- Left wall of a chest of drawers. It carries four drawer slides through two upright battens.
- Datum: front edge, lower edge, inner face.
- Floor below: bolts reach 24 up at y 100 and 436, dowels 20 up at y 52 and 404.
- Corner post in front: bolts reach 24 back at z 34, 290 and 656, dowels 20 back at z 66 and 707.
- Top board butts on the inner face at z 683: bolts at y 100 and 436, dowels at y 52 and 404.
- Rear rim at y 472: bolt at z 712, dowel at z 687.
- Back panel at y 481: screws at z 72, 252, 432 and 612.
- Battens at y 8 to 68 and 264 to 324; screws of 4 enter 14 deep at y 38 and 294, z 152, 342 and 532.
- The body ends at z 732.
- Worst slide load: 300 N. Outer face on show, wiped damp. Yearly need: 1,500.

Everything that fastens this wall must stay off its outer face, so all bores start from the inner face or the edges. That suits an 18 mm MDF board, 481 x 732 mm, CNC routed and lacquered.

Lower and front edges receive bolts. Each meets a 15 mm cam bore, 24 mm from the edge and 13.5 mm deep, which leaves 4.5 mm of board outside. The top and rim butt against the face, so there the board holds the bolts itself, in 3.5 mm pilots 12 mm deep.

The front lower cam sits at y 100, clear of the front batten, and stays in reach. The three post cams, 24 mm behind the front edge, do fall under that batten and need access holes through it.

Batten pilots are 3 mm wide and 15 deep. They stop 3 mm short of the show face.

The part in CadQuery (millimetres):

```python
"""Left side.

The origin is the middle of the board; x points to the inner face, y to the back, z up.
The brief's datum lies at x 9, y -240.5, z -366. The z constants below count from the
ground under the cabinet's legs, 138 below the board's lower edge.
"""

import cadquery as cq

DEPTH, HEIGHT = 550, 870
BOARD, THIN = 18, 15  # MDF of the body, and of door and drawers
PANEL = 3  # fibreboard of back and drawer bases
EASE = 1  # radius on the edges of lacquered boards
POST = 66
TRAY = 40  # depth of the sunken top
LEG_H = 120
SETBACK = 4  # of top, divider and slides behind the fronts
BATTEN_SCREW_Z = (290, 480, 670)
BACK_SCREW_Z = (210, 390, 570, 750)
Y_FRONTS = -POST + THIN  # inner face of drawer fronts and shut door
Y_BACK = DEPTH - POST - PANEL
Y_RIM = Y_BACK - BOARD
Z_FLOOR, Z_UNDER = LEG_H + BOARD, HEIGHT - TRAY - BOARD
Z_TOP = Z_UNDER + BOARD / 2
CAM_D, CAM_SET, CAM_Y, POST_CAM_Z = 15, 24, (52, 436), (172, 428, 794)
CAM_UNDER = 4.5
BOLT_HOLE = 8
BOLT_PILOT = 3.5
BOLT_L = 11
DOWEL_D, DOWEL_L, DOWEL_IN = 8, 30, 10
DOWEL_Y, POST_DOWEL_Z = (84, 404), (204, 845)
LEFT_CAM_Y, LEFT_DOWEL_Y = (100, CAM_Y[1]), (CAM_Y[0], DOWEL_Y[1])  # the left front cams lie clear of the batten
RIM_CAM_Z = 850
RIM_DOWEL_Z = 825
LONG_SCREW_L, LONG_SCREW_PILOT = 40, 3
BACK_SCREW_L, BACK_SCREW_PILOT = 16, 2.5
TIP_ROOM = 1  # under screws, bolts, dowels and pins
SUNK = 26  # from the screw's head to the side's inner face
SLIDE_Y = SETBACK
BATTEN_Y = (85, 341)

# The faces of the board, with y and z measured as in the cabinet
Y0, Z0 = -Y_BACK / 2, -(Z_FLOOR + HEIGHT) / 2
inner = cq.Workplane("YZ", origin=(BOARD / 2, Y0, Z0))
foot = cq.Workplane("YX", origin=(0, Y0, Z0 + Z_FLOOR))
front = cq.Workplane("XZ", origin=(0, Y0, Z0))
back = cq.Workplane("ZX", origin=(0, Y0 + Y_BACK, Z0))

cams = [(y, Z_FLOOR + CAM_SET) for y in LEFT_CAM_Y] + [(CAM_SET, z) for z in POST_CAM_Z]
bolts = [(y, Z_TOP) for y in LEFT_CAM_Y] + [(Y_RIM + BOARD / 2, RIM_CAM_Z)]
dowels = [(y, Z_TOP) for y in LEFT_DOWEL_Y] + [(Y_RIM + BOARD / 2, RIM_DOWEL_Z)]
batten_screws = [(Y_FRONTS + SLIDE_Y + y, z) for y in BATTEN_Y for z in BATTEN_SCREW_Z]
edge_dowel_deep = DOWEL_L - DOWEL_IN + TIP_ROOM

side = cq.Workplane("XY").box(BOARD, Y_BACK, HEIGHT - Z_FLOOR).edges().fillet(EASE)

# Inner face: cams, bolts and dowels of top and rear rim, and batten screws
side = (
    side.copyWorkplane(inner)
    .pushPoints(cams).hole(CAM_D, BOARD / 2 + CAM_UNDER)
    .copyWorkplane(inner)
    .pushPoints(bolts).hole(BOLT_PILOT, BOLT_L + TIP_ROOM)
    .copyWorkplane(inner)
    .pushPoints(dowels).hole(DOWEL_D, DOWEL_IN + TIP_ROOM)
    .copyWorkplane(inner)
    .pushPoints(batten_screws).hole(LONG_SCREW_PILOT, LONG_SCREW_L + TIP_ROOM - SUNK)
)

# Lower edge, on the bottom
side = (
    side.copyWorkplane(foot)
    .pushPoints([(y, 0) for y in LEFT_CAM_Y]).hole(BOLT_HOLE, CAM_SET)
    .copyWorkplane(foot)
    .pushPoints([(y, 0) for y in LEFT_DOWEL_Y]).hole(DOWEL_D, edge_dowel_deep)
)

# Front edge, against the post
side = (
    side.copyWorkplane(front)
    .pushPoints([(0, z) for z in POST_CAM_Z]).hole(BOLT_HOLE, CAM_SET)
    .copyWorkplane(front)
    .pushPoints([(0, z) for z in POST_DOWEL_Z]).hole(DOWEL_D, edge_dowel_deep)
)

# Rear edge, screwed through the back
side = (
    side.copyWorkplane(back)
    .pushPoints([(z, 0) for z in BACK_SCREW_Z])
    .hole(BACK_SCREW_PILOT, BACK_SCREW_L + TIP_ROOM - PANEL)
)

result = side
```
